- Moving scroll of a dry vacuum pump: circles at 4.5 mm radius, 1,800 rpm, without turning. Must be light.
- Datum: crank pin axis; z = 0 at the fixed scroll's wall tips, positive into its channel.
- Fixed channel: 28 mm deep, 13.1 wide, pitch 17. 19 quarter arcs about a 4.25 mm square, first radius 8.5, each 4.25 larger, from straight down (-y) and clockwise, seen from +z.
- Gaps: flanks 0.1 mm, tips 0.2. Tip seal 1.7 × 2 mm.
- Bearing pair: 52 mm across, z = -44 to -14, clamped by a 76 mm retainer with four M4 screws on 63 mm. Shaft end reaches z = -5.6, 32 mm across.
- Bellows flange at z = -16: 104 to 168 mm across, O-ring 110 × 2.5, six M5 screws and two 4 mm pins on 156 mm. From +x toward +y, the screws start at 30° and the pins are at 120° and 300°.
- Housing bore: 198 mm, about the shaft.
- Thrust: 1,200 N forward, 1,250 N back.
- Air inside the bellows, vacuum outside; gas enters at the rim.
- About 70 °C, 10 K above the fixed scroll.
- 4,000 yearly.

The channel sets the wall: 13.1 - 2 × 4.5 - 2 × 0.1 = 3.9 mm when coated, so it is cut at 3.875. At 28 mm high it is 7.2 times as tall as thick, which can still be milled cleanly. One bar across it gives 3 × 0.1 × 7.2² = 16 MPa at the root.

The spiral is cut 10 K of growth small, 0.02 mm at its outer turn, because it runs warmer than its mate.

The plate, 184 mm across, sweeps the housing bore with 2.5 mm to spare. A notch in its rim lets gas into the channel. The bearings stand 0.8 mm proud of the hub, so the retainer clamps them and not the hub.

Aluminium keeps the unbalance low. The 6061-T6 blank is forged, for dense metal: only 4.8 mm parts air from pumped gas over the shaft's end. It is turned, the wall is milled from the solid, and all but the bearing seat is hard anodised, since the tip seals rub on it.

CAD program (CadQuery, mm):

```python
"""Orbiting scroll, about the crank pin's axis. The brief's z = 0, at the fixed scroll's wall tips, is z = 82 here."""

from math import cos, radians, sin, sqrt
import cadquery as cq

PITCH = {3: 0.5, 4: 0.7, 5: 0.8, 6: 1, 8: 1.25}


def polar(r, angle):
    return r * cos(radians(angle)), r * sin(radians(angle))


def circle_of(r, count, start=0):
    return [polar(r, start + 360 * k / count) for k in range(count)]


THROW = 4.5
SPIRAL_PITCH, FIRST_RADIUS, QUARTERS = 17, 8.5, 18
FLANK_GAP, ANODISE = 0.1, 0.025  # the gap lies between the coated flanks; half of each coat grows outward
COLD = 1 - 10 * 23.6e-6  # the orbiting spiral is cut 10 K of growth small, since it runs the warmer
WALL = SPIRAL_PITCH / 2 - THROW - FLANK_GAP - ANODISE
WALL_HEIGHT, TIP_GAP = 28, 0.2
TIP_GROOVE = 2
SEAL_HEIGHT = 2
SEAL_FLOAT = 0.1
GROOVE_DEPTH = SEAL_HEIGHT + SEAL_FLOAT - TIP_GAP
PINCHES, PINCH_W, PINCH_L = (1.5, 2.5, 3.5, 4.5, 5.5), 1.6, 2.4  # pinch points grip the seal near the centre
GROOVE_SPAN = (0.4, QUARTERS - 0.03)
TIPS_Z = 82
PLATE_Z = TIPS_Z - TIP_GAP
PLATE_R, PLATE_RIM, SCROLL_BACK_Z = 92, 6, 66
NOTCH_D, NOTCH_SHIFT, NOTCH_SPAN = 16, 5, (QUARTERS + 0.15, QUARTERS + 0.95)
HUB_R, HUB_RELIEF_D, HUB_RELIEF_Z = 37, 42, 77
BEARING_D = 52
BEARING_B = 15
BEARING_SEAT, LEAD_IN = BEARING_D - 0.03, 0.5  # P7: the load turns with the crank, so the outer rings are tight
CRANK_BEARING_Z = 53
HUB_Z, NIP = CRANK_BEARING_Z - BEARING_B, 0.8  # even the narrowest pair stands proud of the hub, and the retainer clamps it
RETAINER_SCREWS = circle_of(31.5, 4, 45)
HEAD_R = 84
HEAD_SCREWS = circle_of(78, 6, 30)
HEAD_PINS = circle_of(78, 2, 120)
HEAD_SEAL = (110, 2.5)
PIN_HOLES = (3.98, 4.1)
PIN_DEPTH = 8


def arc_centre(k):
    """The centre of the spiral's k-th quarter turn: a corner of a small square."""
    return cq.Vector(*polar(SPIRAL_PITCH / 8 * sqrt(2), 135 - 90 * k))


def spiral_point(turn, offset=0, k=None):
    """A point beside the spiral's middle line, so many quarter turns from its inner end."""
    k = int(turn) if k is None else k
    return arc_centre(k) + cq.Vector(*polar(FIRST_RADIUS + k * SPIRAL_PITCH / 4 + offset, -90 - 90 * turn))


def spiral_arcs(start, end, offset=0):
    """The spiral's arcs from start to end: (from, middle, to)."""
    spans = [(k, max(start, k), min(end, k + 1)) for k in range(int(start), int(end - 1e-9) + 1)]
    return [tuple(spiral_point(t, offset, k) for t in (a, (a + b) / 2, b)) for k, a, b in spans]


def spiral_band(z, start, end, width, offset=0, scale=1):
    """The outline, at height z, of a band with round ends along the spiral."""
    outer, inner = (spiral_arcs(start, end, offset + side * width / 2) for side in (1, -1))
    first_tip = spiral_point(start, offset) + cq.Vector(*polar(width / 2, -90 * start))
    last_tip = spiral_point(end, offset) + cq.Vector(*polar(width / 2, 180 - 90 * end))
    arcs = [(middle, b) for _, middle, b in outer]
    arcs.append((last_tip, inner[-1][2]))
    arcs += [(middle, a) for a, middle, _ in reversed(inner)]
    arcs.append((first_tip, outer[0][0]))
    origin = outer[0][0] * scale
    band = cq.Workplane("XY", origin=(0, 0, z)).moveTo(origin.x, origin.y)
    for middle, to in arcs:
        band = band.threePointArc((middle.x * scale, middle.y * scale), (to.x * scale, to.y * scale))
    return band.close()


def groove_lengths():
    """The tip groove's full-width lengths between its pinch points, in quarter turns."""
    half = lambda turn: PINCH_L / 2 / radians(90) / (FIRST_RADIUS + int(turn) * SPIRAL_PITCH / 4)
    return zip([GROOVE_SPAN[0], *[t + half(t) for t in PINCHES]], [*[t - half(t) for t in PINCHES], GROOVE_SPAN[1]])


PINCH_SPAN = (PINCHES[0] - 0.1, PINCHES[-1] + 0.1)


def pilot_depth(size, depth):
    return depth + 3 * PITCH[size]


def bores(places, z, diameter, depth):
    """The room of round blind holes, up from z."""
    return cq.Workplane("XY", origin=(0, 0, z)).pushPoints(places).circle(diameter / 2).extrude(depth)


def groove_size(seal):
    """Outside, bore and depth of a face groove that squeezes an O-ring by 23 %."""
    bore, cord = seal
    return round(bore + 2.7 * cord, 1), bore, round(0.77 * cord, 2)


def groove(seal, z):
    outer, bore, depth = groove_size(seal)
    return cq.Workplane("XY", origin=(0, 0, z)).circle(outer / 2).circle(bore / 2).extrude(depth)


scroll = (
    cq.Workplane("XZ")
    .polyline([
        (0, HUB_RELIEF_Z),
        (HUB_RELIEF_D / 2, HUB_RELIEF_Z),
        (HUB_RELIEF_D / 2, HUB_Z + 2 * BEARING_B),
        (BEARING_SEAT / 2, HUB_Z + 2 * BEARING_B),
        (BEARING_SEAT / 2, HUB_Z + NIP + LEAD_IN),
        (BEARING_SEAT / 2 + LEAD_IN, HUB_Z + NIP),
        (HUB_R, HUB_Z + NIP),
        (HUB_R, SCROLL_BACK_Z),
        (HEAD_R + 1, SCROLL_BACK_Z),
        (PLATE_R, PLATE_Z - PLATE_RIM),
        (PLATE_R, PLATE_Z),
        (0, PLATE_Z),
    ])
    .close()
    .revolve(360, (0, 0), (0, 1))
)
scroll = scroll.union(spiral_band(PLATE_Z, 0, QUARTERS, WALL, scale=COLD).extrude(WALL_HEIGHT))

for span in groove_lengths():
    scroll = scroll.cut(spiral_band(PLATE_Z + WALL_HEIGHT, *span, TIP_GROOVE).extrude(-GROOVE_DEPTH))
scroll = scroll.cut(spiral_band(PLATE_Z + WALL_HEIGHT, *PINCH_SPAN, PINCH_W).extrude(-GROOVE_DEPTH))

scroll = scroll.cut(groove(HEAD_SEAL, SCROLL_BACK_Z))
scroll = scroll.cut(bores(HEAD_PINS, SCROLL_BACK_Z, PIN_HOLES[1], PIN_DEPTH))

# the gas enters the channel through this notch
scroll = scroll.cut(spiral_band(PLATE_Z, *NOTCH_SPAN, NOTCH_D, NOTCH_SHIFT).extrude(SCROLL_BACK_Z - PLATE_Z))

for places, z, size in ((RETAINER_SCREWS, HUB_Z + NIP, 4), (HEAD_SCREWS, SCROLL_BACK_Z, 5)):
    scroll = scroll.cut(bores(places, z, size, 9))
    scroll = scroll.cut(bores(places, z, size - PITCH[size], pilot_depth(size, 9)))

result = scroll
```
